This is the half of a toy robot's right palm that faces its body; 100,000 a year are needed, and a child may pull on the hand with 90 N. Counting down from the forearm's end face and sideways from the seam between the halves, the forearm offers a 9.15 mm square hole, centred on the seam, in a 1.6 mm wall; the outer half has a 5.4 mm screw boss that ends at the seam, 10 mm down and 4 mm behind the centre. A block of fingers, 27.2 mm wide, fills 8.6 mm of this half at the lower end, about 26 mm down and tilted 13°, with a 1.3 mm thick flange inside that reaches 9.7 mm from the seam; and the thumb's stem, 5.15 mm high, enters through the front wall from 13.05 to 18.2 mm down, filling the first 4.1 mm from the seam, and ends behind that wall in a foot 9.55 mm high and 2.6 mm thick, which keeps the thumb from being pulled out.

Fingers and thumb don't move, so the two halves can simply close on them, and a single screw holds the hand together. ABS with a 1.6 mm wall is tough enough and looks right.

At the top is half of a 9 mm square wrist, which can't turn in its hole, with a flange 13 mm square that sits behind the forearm's wall. Each half takes 45 N of the pull on about 24 mm² of hollow wrist, roughly 2 MPa. The palm's 1.6 mm top wall is worse off, as the pull bends it over the 7.5 mm or so between wrist and sides. Taken as stiffly held at both ends, it bears 45 × 7.5 / 2 ≈ 170 N mm along 18 mm of wrist edge, whose section modulus is 18 × 1.6² / 6 ≈ 7.7 mm³: about 22 MPa, roughly half of the 40 MPa at which ABS yields, so it holds.

The lower end is open for the fingers and laps their flange by 1 mm; two ribs behind it stop the block from being pushed in. A slot 4.2 mm deep, open at the seam, takes the thumb's stem as the halves close.

The screw's head sinks into a tube on this side, where the body hides it. The tube's end reaches 0.8 mm past the seam and fits over the boss, which lines up the halves.

CAD program (build123d, mm):

```python
"""Right palm inner."""

import math
from functools import cache
from build123d import *

def ring(z, half, y0, y1, *more):
    """A row of a skin that is symmetric in x."""
    return (z, -half, half, y0, y1, *more)


WALL, THIN, RIB = 2.0, 1.6, 1.4
DRAFT, CORE_DRAFT = 1.5, 0.6  # outer faces, which lean from each seam; ribs, bosses and bores
LEAN = math.tan(math.radians(CORE_DRAFT))
PILOT = 2.15
CLEAR = 2.9
BOSS = 5.4
WELL, WELL_TUBE, WELL_FLOOR = 5.4, 7.8, 1.2
WRIST = 9
PALM_L = 26.5
PALM_SLANT = 13
PALM_TILT = math.tan(math.radians(PALM_SLANT))
PALM = (ring(-PALM_L, 5, -8, 8, 0, PALM_TILT), (-PALM_L, -12.4, 14, -15.5, 17, 2.5, PALM_TILT), (-11, -14, 16, -16.6, 17.6, 8, 0.1), ring(-0.2, 13, -14, 14, 2.5), ring(-0.2, 3, -3, 3))
PALM_N, PALM_SCREW = 2.9, (4, -10)
FINGER_W, FINGER_X = 6.8, (-8.6, 10.4)
THUMB_ROOT = (-2.1, -16.2, -17)
THUMB_STEM = 4
THUMB_NECK = (-1.2, 3.95)
CUT = Mode.SUBTRACT


def lerp(a, b, t):
    return tuple(p + (q - p) * t for p, q in zip(a, b))


def mitres(rows):
    """For each row, how far its height and its four sides move when the surface sinks by 1."""
    out = []
    for k in range(len(rows)):
        spans = [(rows[i], rows[i + 1]) for i in (k - 1, k) if 0 <= i < len(rows) - 1]
        normals = []
        for s, sign in ((1, -1), (2, 1), (3, -1), (4, 1)):
            n = [Vector(b[0] - a[0], -sign * (b[s] - a[s])).normalized() for a, b in spans]
            normals.append(((n[0] + n[-1]) / (1 + n[0].dot(n[-1])), sign))
        is_open = len(spans) == 1 and spans[0][0][0] != spans[0][1][0]
        dz = 0 if is_open else -sum(m.Y for m, _ in normals) / 4
        out.append((dz, *(sign * (-(m.dot(m) + m.Y * dz) / m.X if m.X > 0.3 else -m.X) for m, sign in normals)))
    return out


def bands(rows, wall):
    """The rows, sunk by wall, as straight runs (two rows) and blends (three)."""
    rows = [(*r, 0, 0, 0)[:8] for r in rows]
    moves = mitres(rows)
    rows = [(*(v + wall * m for v, m in zip(r, move)), max(r[5] - wall * abs(move[0]), 0.4 * r[5]), *r[6:], *move) for r, move in zip(rows, moves)]
    for end, near in ((0, 1), (-1, -2)):
        if wall > 0 and not moves[end][0]:
            rows[end] = (*lerp(rows[end], rows[near], -0.5 / abs(rows[end][0] - rows[near][0]))[:5], *rows[end][5:])
    out, last = [], None
    for a, b in zip(rows, rows[1:]):
        length = math.hypot(b[0] - a[0], sum(abs(b[s] - a[s]) for s in range(1, 5)) / 4)
        s, t = a[5] / length, b[5] / length
        p, q = (lerp(a, b, s), lerp(a, b, 1 - t)) if s + t < 0.9 or not s * t else (lerp(a, b, s / (s + t)),) * 2
        if s + t >= 0.9 and not s * t:
            p = q = b if s else a
        out += [(last, a, p)] * bool(s) + [(p, q)] * (p != q)
        last = q
    return out


def skin(rows, n, wall=0.0, split=None, side=0, at=Plane.XY, spread=1.0):
    """A smooth solid lofted along z through rounded sections. n: 2 is an ellipse, 6 nearly square; one for each quarter if they differ.
    wall: the room inside. split: "x" or "y", the pull of its mould, which gives draft; side: only that half. spread: how far a row's drop reaches into the corners."""
    lean = math.tan(math.radians(DRAFT)) if split else 0

    def quarter(r, sx, sy, power):
        diagonal = 2 ** (-1 / power)
        m = min(1, 0.776 + 1.45 * (diagonal - 0.707))
        k = (16 * diagonal - 5 - 6 * m) / 4
        cx, cy = (r[1] + r[2]) / 2 * (split != "x"), (r[3] + r[4]) / 2 * (split != "y")
        points = []
        for u, v, drop in ((1, 0, 0), (1, k, 0), (m, m, spread), (k, 1, 1), (0, 1, 1)):
            x, y = cx + (r[1 + (sx > 0)] - cx) * u, cy + (r[3 + (sy > 0)] - cy) * v
            deep = lean * abs(x if split == "x" else y)
            x, y = x + deep * r[9 + (sx > 0)] * u * (split == "y"), y + deep * r[11 + (sy > 0)] * v * (split == "x")
            points.append(at.from_local_coords((x, y, r[0] + deep * r[8] + r[6] * y - r[7] * drop)))
        return points

    runs = bands(rows, wall)
    quarters = [(*way, power) for way, power in zip(((1, 1), (-1, 1), (-1, -1), (1, -1)), n if isinstance(n, tuple) else (n,) * 4) if side in (0, way[split == "y"])]
    faces = [Face.make_bezier_surface([quarter(r, *q) for r in run]) for q in quarters for run in runs]
    tip = 0 if split == "y" else -1
    seam = [Edge.make_bezier(*(quarter(r, *q)[tip] for r in run)) for q in quarters for run in runs] if side else []
    for end in (runs[0][0], runs[-1][-1]):
        for group in ([q for q in quarters if q[split == "y"] == s] for s in (1, -1)) if split and end[8] or side else (quarters,):
            curves = [quarter(end, *q) for q in group]
            across = [Edge.make_line(curves[0][tip], curves[1][tip])] if len(group) == 2 else []
            faces += [Face(Wire([*(Edge.make_bezier(*c) for c in curves), *across]))] if group else []
            seam += across
    return Solid(Shell(faces + ([Face(Wire(seam))] if side else [])))


def point(axis, t, u, v):
    """t along the axis; u and v are the other two of x, y and z, in that order."""
    return Vector(*{"x": (t, u, v), "y": (u, t, v), "z": (u, v, t)}[axis])


def outline(axis, t, corners, grow=0.0, r=0.0):
    """A polygon across the axis, grown all round, with corners of radius r."""
    corners = [Vector(*c) for c in corners]
    turn = math.copysign(1, sum(a.cross(b).Z for a, b in zip(corners, corners[1:] + corners[:1])))
    marks = []
    for a, b, c in zip(corners[-1:] + corners, corners, corners[1:] + corners[:1]):
        p, q = (b - a).normalized(), (c - b).normalized()
        b = b + Vector(p.Y + q.Y, -p.X - q.X) * (turn * grow / (1 + p.dot(q)))
        radius, half = r + grow * turn * math.copysign(1, p.cross(q).Z), math.radians(p.get_angle(q) / 2)
        back = radius * math.tan(half)
        marks.append([point(axis, t, m.X, m.Y) for m in ((b - p * back, b + (q - p).normalized() * (radius / math.cos(half) - radius), b + q * back) if r else (b,))])
    return Wire([e for m, following in zip(marks, marks[1:] + marks[:1]) for e in [Edge.make_three_point_arc(*m) for _ in m[2:]] + [Edge.make_line(m[-1], following[0])]])


def prism(axis, corners, start, end, draft=0.0, r=0.0, grow=0.0):
    """A polygon drawn from start to end; it grows by draft on the way."""
    first = outline(axis, start, corners, grow, r)
    if not draft:
        return Solid.extrude(Face(first), point(axis, end - start, 0, 0))
    return Solid.make_loft([first, outline(axis, end, corners, grow + abs(end - start) * math.tan(math.radians(draft)), r)], ruled=True)


def slab(axis, u, v, start, end, draft=0.0, r=0.0):
    """A box, u[0] to u[1] by v[0] to v[1] at start."""
    return prism(axis, ((u[0], v[0]), (u[1], v[0]), (u[1], v[1]), (u[0], v[1])), start, end, draft, r)


def turned(axis, profile, at=(0, 0)):
    """A profile of (radius, place along the axis), turned about the axis."""
    face = Face(Wire.make_polygon([point(axis, t, at[0], at[1] + r) for r, t in profile]))
    return Solid.revolve(face, 360, Axis(point(axis, 0, *at), point(axis, 1, 0, 0)))


def both(size):
    return (-size, size)


def bosses(axis, places, seat, root, inside=None, d=BOSS, pilot=PILOT):
    """Cored bosses for thread-forming screws, from their seat back into the wall."""
    lead, taper = math.copysign(0.4, root - seat), abs(root - seat) * LEAN
    made = [turned(axis, ((pilot / 2 + 0.3, seat), (d / 2, seat), (d / 2 + taper, root), (pilot / 2 - taper, root), (pilot / 2, seat + lead)), p) for p in places]
    return [s for b in made for s in (b & inside).solids()] if inside else made


def well_tubes(axis, places, seat, mouth, inside, socket=0.8):
    """Tubes that sink screw heads into a shell, down to the seat on the other shell's boss, whose tip they take in a socket."""
    tip, r = seat - math.copysign(socket, mouth - seat), WELL_TUBE / 2
    end = ((BOSS / 2 + 0.06, seat), (BOSS / 2 + 0.2, tip)) if socket else ()
    return [s for p in places for s in (turned(axis, ((0, seat), *end, (r, tip), (r + abs(mouth - tip) * LEAN, mouth), (0, mouth)), p) & inside).solids()]


def well_bores(axis, places, seat, mouth, more=0.0):
    way, top = math.copysign(1, mouth - seat), WELL / 2 + more + abs(mouth - seat) * LEAN
    floor = seat + way * (WELL_FLOOR - more)
    hole = () if more else ((0, seat - way * 0.01), (CLEAR / 2, seat - way * 0.01))
    return [turned(axis, (*hole, (0 if more else CLEAR / 2, floor), (WELL / 2 + more, floor), (top, mouth), (0, mouth)), p) for p in places]


KNUCKLES = Pos(0, 0.8, 0.8 * PALM_TILT - PALM_L) * Rot(PALM_SLANT, 0, 0)


@cache
def palm_skin(side, wall=0.0):
    return skin(PALM, PALM_N, wall, "x", side)


def palm_notches(side):
    """For the fingers and the thumb's stem, and the wrist's bore."""
    return [KNUCKLES * slab("x", both(2 * FINGER_W + 0.25), (-3, WALL + 0.6), 0, FINGER_X[side > 0] + side * 0.1, -1),
            *[slab("x", (-22, -12), (THUMB_ROOT[2] + THUMB_NECK[0] - 0.15, THUMB_ROOT[2] + THUMB_NECK[1] + 0.15), 0, THUMB_ROOT[0] - THUMB_STEM / 2 - 0.1, -1)] * (side < 0),
            slab("x", both(WRIST / 2 - THIN), (-4, 5), 0, side * (WRIST / 2 - THIN), -1)]


def palm_half(side):
    inside = palm_skin(side, 1)
    with BuildPart() as part:
        add(palm_skin(side))
        add(palm_skin(side, THIN), mode=CUT)
        add([slab("x", both(WRIST / 2), (-1, 2.5), 0, side * WRIST / 2, -1), slab("x", both(WRIST / 2 + 2), (1.85, 3.4), 0, side * (WRIST / 2 + 2), -1)])  # wrist and its flange
        add(palm_notches(side), mode=CUT)
        add([(KNUCKLES * slab("x", (y - RIB / 2, y + RIB / 2), (WALL + 1.6, WALL + 6), side * 6, side * 18, CORE_DRAFT)) & inside for y in both(5)])  # ribs behind the fingers
        if side > 0:
            add(bosses("x", [PALM_SCREW], 0, 18, inside))
        else:
            add(well_tubes("x", [PALM_SCREW], 0, -18, palm_skin(0, 1)))
            add(well_bores("x", [PALM_SCREW], 0, -18), mode=CUT)
    return part.part


@cache
def make_left_palm_inner():
    return palm_half(-1)


piece = make_left_palm_inner()

with BuildPart() as part:
    add(piece.mirror(Plane.YZ))

result = part.part
```
